A pipette's piston is a thin steel rod. This part is its upper end: it takes the push from the metering spindle and the lift from the return spring. The two must never come apart.

Datum is the flat foot of the spindle, 5.6 mm in diameter, which rests on the head and also turns on it whenever the volume is set. Going down from there:
- the rod, 1.8 mm in diameter, ends 2 mm below; it has a groove 0.2 mm deep, between 4.6 and 6 mm below;
- the return spring's upper end is 10.5 mm below. Its inner diameter is 5.1 mm, its outer 6.3 mm, its force 4 to 7 N.

All moves in a bore of 8.3 mm at the spring's end, narrowing to 8.0 mm at the top. The stroke is 10 mm. Seal drag on the rod is about 1 N. It is taken out and washed by the user. 50,000 a year.

Moulding the head straight over the rod saves a joint and its tolerance. The acetal fills the rod's groove, so the 1 N of seal drag cannot pull the rod out. The head holds 14 mm of rod and closes it off with 2 mm of plastic, against which the spindle pushes. Apart from the flange, the wall round the rod is about 1.5 mm, so it shrinks evenly.

The top narrows to a flat of 2.4 mm diameter. A small contact makes little friction when the spindle turns on it: at most about 7 N × 0.2 × 0.8 mm = 1.1 N mm, too little to feel in the setting.

A flange 7.8 mm across and 1.6 mm thick seats the spring and clears the bore. Below it the body is 4.7 to 4.9 mm thick, which centres the spring's first coils. One side of the flange has a flat for the gate, so that its stub cannot rub on the bore.

The model, in FreeCAD:

```python
"""Piston head. Z = 0 is its lower end; the spindle's foot rests on its top, at Z = 16."""

import FreeCAD as App
import Part
from FreeCAD import Vector

ROD_D, ROD_L, ROD_IN_HEAD = 1.8, 76, 14
SPINDLE = 44.5
PISTON_FLAT = 3.4
PISTON, PISTON_FLANGE = SPINDLE - 16, SPINDLE - 10.5


def turned(*points):
    """A round piece about Z from its (r, z) points."""
    corners = [Vector(r, 0, z) for r, z in points]
    face = Part.Face(Part.makePolygon(corners + corners[:1]))
    return face.revolve(Vector(0, 0, 0), Vector(0, 0, 1), 360)


def make_piston_rod():
    r = ROD_D / 2
    # lead-in for the seal, groove for the head
    return turned((0, 0), (r - 0.25, 0), (r, 0.8), (r, ROD_L - 4), (r - 0.2, ROD_L - 3.8), (r - 0.2, ROD_L - 2.8), (r, ROD_L - 2.6), (r, ROD_L), (0, ROD_L))


h, flange = SPINDLE - PISTON, PISTON_FLANGE - PISTON
head = turned((0, 0), (2.35, 0), (2.45, flange), (3.9, flange), (3.9, flange + 1.6), (2.45, flange + 1.6), (2.3, h - 0.6), (1.2, h), (0, h))
head = head.cut(Part.makeBox(2, 10, h, Vector(PISTON_FLAT, -5, 0)))
head = head.cut(make_piston_rod().translated(Vector(0, 0, ROD_IN_HEAD - ROD_L)))

result = head
Part.show(result)
```
